A bicycle shock's damper is charged with nitrogen once, at the factory, through a port that must then stay tight for years.

- The part closes that port. A thin hollow needle pierces it, fills the damper and is pulled out again.
- Port, measured from its face: M5 thread to 7.2 mm deep, 4.2 mm tap hole to a flat floor at 9 mm, then a 2 mm hole into the gas.
- A hollow M5 screw, 5 mm long with a 2.5 mm hexagon right through it, presses on the part from outside and has to end below the port's face.
- Gas: 30 bar at rest, 85 bar in a hard hit; oil traces; -10 to 80 °C.
- One per shock, 20,000 a year.

Whatever closes this port has to heal behind a needle, and squeezed rubber does that. I use NBR, which stands oil, pressed and cured as a plain cylinder with no right way round.

At 4.3 mm it is 0.1 mm larger than the hole, so it already grips when pushed in. It is 3.8 mm long. Pressed 0.6 mm shorter by the screw, 16%, it swells against the wall and closes the needle's track. It then fills the port from 9 mm up to 5.8 mm, and the 5 mm screw ends 0.8 mm below the face. Rubber keeps its volume, though: the pellet has 55 mm³, and that length of port holds about 48 mm³, thread grooves included. The other 7 mm³ bulges into the screw's hexagon and the 2 mm hole, which together are 8.5 mm² wide, so about 0.8 mm deep on average.

The gas reaches it only through the 2 mm hole, so 85 bar pushes with about 27 N. The floor round that hole keeps the rest of the rubber from being pressed into the damper.

The part in FreeCAD (millimetres):

```python
"""Gas pellet."""

import FreeCAD as App
import Part
from FreeCAD import Vector

PELLET_D = 4.3
PELLET_L = 3.8

result = Part.makeCylinder(PELLET_D / 2, PELLET_L, Vector(0, 0, 0), Vector(1, 0, 0))
Part.show(result)
```
